On a robot vacuum cleaner each side brush has a flat gearbox, and this part closes it from above and carries its 45 g motor; with two per robot, 100,000 are needed a year. Measured from the brush axis and up from the box's rim, the motor stands at x 32.5 with a boss 6.4 mm wide and 1.6 mm high and M2.5 threads at y ±8.5, and a 2 mm gear pin at x 15.5 ends at z 0.8 and needs its upper end held. The gear on that pin is 29.6 mm across, with its top at z −0.5; the brush's own gear has its hub top at z −3.4 and must not climb. The box has 1.4 mm walls just inside the outline of discs of 15.3, 16.8 and 13.2 mm radius at x 0, 15.5 and 32.5, and 2.9 mm screws at (−19.3, 0) and (34, ±19.5); hair and dust must stay out.

One PC-ABS plate, 1.8 mm thick, does all the locating, so motor, pin and box agree through a single moulding. It takes the motor's boss in a 6.5 mm hole. An M2.5 × 5 screw through it still has 3.2 mm of thread in the motor.

The pin's hole is blind, with 0.8 mm of plate left above, so the pin can't work out. A small boss round it ends 0.2 mm above the gear.

Part of a ring reaches down to 0.2 mm above the brush gear's hub and keeps that gear in place. The other side of the ring is cut away for the large gear.

Lips 1.2 mm deep fit inside the box's wall with 0.1 mm of play. They stand only at the two ends, because in the middle the large gear runs within 0.6 mm of the wall.

CAD program (OpenSCAD, mm):

```openscad
/*
Brush gearbox lid. It carries the motor.
The origin lies on the brush axis at the ground under the robot, so the box's rim is at z = 25.3.
*/

$fn = 180;
eps = 0.01;

DRAFT = 1; // degrees
ROOT_R = 1;
CLEAR = 3.3;
MOTOR_SCREW_PITCH = 17;
MOTOR_BOSS = 6.4;
MODULE = 0.5;
PINION_TEETH = 10;
GEAR_PIN = 2;
PIN_SLIP = GEAR_PIN + 0.08;
IDLER_TEETH = [58, 10];
BRUSH_TEETH = 52; // 30.2 : 1
IDLER_PIN_Z = 16.1;
IDLER_PIN_L = 10;
IDLER_X = MODULE * (IDLER_TEETH[1] + BRUSH_TEETH) / 2;
BRUSH_MOTOR_X = IDLER_X + MODULE * (IDLER_TEETH[0] + PINION_TEETH) / 2;
BOX_TOP = 25.3;
LID_T = 1.8;
BOX_WALL = 1.4;
BOX_LOBES = [[0, 15.3], [IDLER_X, 16.8], [BRUSH_MOTOR_X, 13.2]]; // x, radius
BOX_EARS = [[-19.3, 0], [34, 19.5], [34, -19.5]];

// A disc extruded from start, up or down by height, narrowing on the way by the draft.
module drafted(r, start, height, draft = DRAFT) {
    r_end = r - abs(height) * tan(draft);
    translate([0, 0, start + min(height, 0)])
        cylinder(h = abs(height),
                 r1 = height > 0 ? r : r_end,
                 r2 = height > 0 ? r_end : r);
}

// Fills the two corners between neighbouring lobes, leaving a round root.
module root(a, b) {
    d = b[0] - a[0];
    ra = a[1] + ROOT_R;
    rb = b[1] + ROOT_R;
    x = (ra * ra - rb * rb + d * d) / (2 * d);
    y = sqrt(ra * ra - x * x);
    for (s = [1, -1])
        difference() {
            translate([0, 0, BOX_TOP])
                linear_extrude(LID_T)
                    polygon([[a[0], 0], [b[0], 0], [a[0] + x, s * y]]);
            translate([a[0] + x, s * y, 0])
                drafted(ROOT_R, BOX_TOP - eps, LID_T + 2 * eps, -DRAFT);
        }
}

module box_flange() {
    for (lobe = BOX_LOBES)
        translate([lobe[0], 0, 0])
            drafted(lobe[1], BOX_TOP, LID_T);
    for (i = [0, 1])
        root(BOX_LOBES[i], BOX_LOBES[i + 1]);
    for (ear = BOX_EARS)
        hull()
            for (p = [ear, ear[1] == 0 ? [ear[0] + 5, 0] : [ear[0] - 2, ear[1] * 0.55]])
                translate(p)
                    drafted(3.5, BOX_TOP, LID_T);
}

module lip_ring(lobe) {
    translate([lobe[0], 0])
        difference() {
            circle(lobe[1] - BOX_WALL - 0.1);
            circle(lobe[1] - BOX_WALL - 1.1);
        }
}

// locating lips
module lips() {
    translate([0, 0, BOX_TOP - 1.2])
        linear_extrude(1.2 + eps) {
            intersection() {
                lip_ring(BOX_LOBES[0]);
                translate([-20, -20]) square([18, 40]);
            }
            intersection() {
                lip_ring(BOX_LOBES[2]);
                translate([BRUSH_MOTOR_X + 4, -20]) square([13.5, 40]);
            }
        }
}

// keeps the output gear down
module gear_keeper() {
    height = 22.1 - BOX_TOP;
    difference() {
        drafted(5.6 / 2, BOX_TOP + eps, height - eps);
        drafted(3.2 / 2, BOX_TOP + 2 * eps, height - 3 * eps, -DRAFT);
        translate([IDLER_X, 0, 0])
            drafted(31 / 2, BOX_TOP + 2 * eps, height - 3 * eps, -DRAFT);
    }
}

module hole(d) {
    translate([0, 0, BOX_TOP - 0.3])
        cylinder(h = LID_T + 0.3 + eps, d = d);
}

difference() {
    union() {
        box_flange();
        lips();
        gear_keeper();
        translate([IDLER_X, 0, BOX_TOP - 0.3])
            cylinder(h = 0.3 + eps, d = 4.4);
    }

    // blind, so that the pin is shut in
    translate([IDLER_X, 0, BOX_TOP - 0.3 - eps])
        cylinder(h = IDLER_PIN_Z + IDLER_PIN_L + 0.2 - BOX_TOP + 0.3 + eps, d = PIN_SLIP);

    translate([BRUSH_MOTOR_X, 0, 0])
        hole(MOTOR_BOSS + 0.1);
    for (s = [1, -1])
        translate([BRUSH_MOTOR_X, s * MOTOR_SCREW_PITCH / 2, 0])
            hole(2.8);
    for (ear = BOX_EARS)
        translate(ear)
            hole(CLEAR);
}
```
